In a bench-top vacuum coater, the chamber stands between two upright steel frames. This part carries it. Sizes in mm: x from the centre plane, y from the cabinet's front, z from the chamber's underside.

- Carry 26 kg: the chamber with all that is mounted on it.
- The chamber has M6 threads in its underside at x ±108, y 48 and 150.
- The frames' inner faces are 269.9 apart and begin at y 30. Each has 5.5 holes at y 55 and 145, z −20. Screws can be turned only from outside.
- These hang down from the chamber and need at least 4 of room all round: a 34 round guide at (0, 70), 10.5 rods at (±34, 102), a 14.5 plug at (55, 105) and an 8 plug at (50, 129).
- Dry indoor air; 300 a year.

The load is modest and the frames are close to the chamber's screws, so a folded sheet does the job. I take 3.04 mm S235, laser cut, with two bends, then zinc plated.

Half the load, 128 N, acts 27 mm from the frame. At the narrowest section, where the window described below leaves 44 mm of sheet, that gives about 51 MPa, well below yield.

The flanges turn down 30 mm, so they lie flat on the frames and reach the holes 20 mm below the top. Their 6.4 mm holes take pressed-in M5 nuts, since nobody can hold a loose nut inside.

One window, from x −46 to 72 and y 48 to 140, clears everything that hangs down by at least 5 mm. A single opening with 8 mm corners is simpler than five holes, and lets the parts below be fitted with the chamber in place.

The model, in OpenSCAD:

```openscad
// Saddle.

$fn = 96;
eps = 0.01;

SIDES = [-1, 1];  // left, right
CLEAR_6 = 6.6;  // clearance hole
FRAME_X = 138;
FRAME_T = 3.04;
FRAME_IN = FRAME_X - FRAME_T;
SADDLE_Y = [32, 168];
SADDLE_SCREWS = [[55, 215], [145, 215]];
SADDLE_DROP = 30;
SADDLE_WINDOW = [-46, 72, 48, 140, 8];  // the lift and the feedthroughs hang through it
CHAMBER_SCREWS = [for (s = SIDES, y = [48, 150]) [s * 108, y]];
CLINCH_5 = 6.4;
BODY_Z = 235;

t = FRAME_T;
drop = SADDLE_DROP;

module bore(d, z0, z1, places) {
    for (p = places)
        translate([p[0], p[1], z0 - eps])
            cylinder(d = d, h = z1 - z0 + 2 * eps);
}

module window(u0, u1, v0, v1, r) {
    offset(r = r) offset(delta = -r)
        translate([u0, v0]) square([u1 - u0, v1 - v0]);
}

// An arch with its upper corners rounded to r about the centres of the bends.
module arch(r, bottom) {
    x = FRAME_IN - 2 * t;
    hull() {
        for (s = SIDES)
            translate([s * x, -2 * t]) circle(r);
        translate([-x - r, bottom]) square([2 * (x + r), 1]);
    }
}

// The section of the bent sheet, in x and z.
module strip() {
    difference() {
        arch(2 * t, -drop);
        arch(t, -drop - eps);
    }
}

difference() {
    translate([0, SADDLE_Y[1], 0])
        rotate([90, 0, 0])
            linear_extrude(SADDLE_Y[1] - SADDLE_Y[0])
                strip();

    translate([0, 0, -t - eps])
        linear_extrude(t + 2 * eps)
            window(SADDLE_WINDOW[0], SADDLE_WINDOW[1], SADDLE_WINDOW[2], SADDLE_WINDOW[3], SADDLE_WINDOW[4]);

    bore(CLEAR_6, -t, 0, CHAMBER_SCREWS);

    for (p = SADDLE_SCREWS)
        translate([-FRAME_IN - eps, p[0], p[1] - BODY_Z])
            rotate([0, 90, 0])
                cylinder(d = CLINCH_5, h = 2 * FRAME_IN + 2 * eps);
}
```
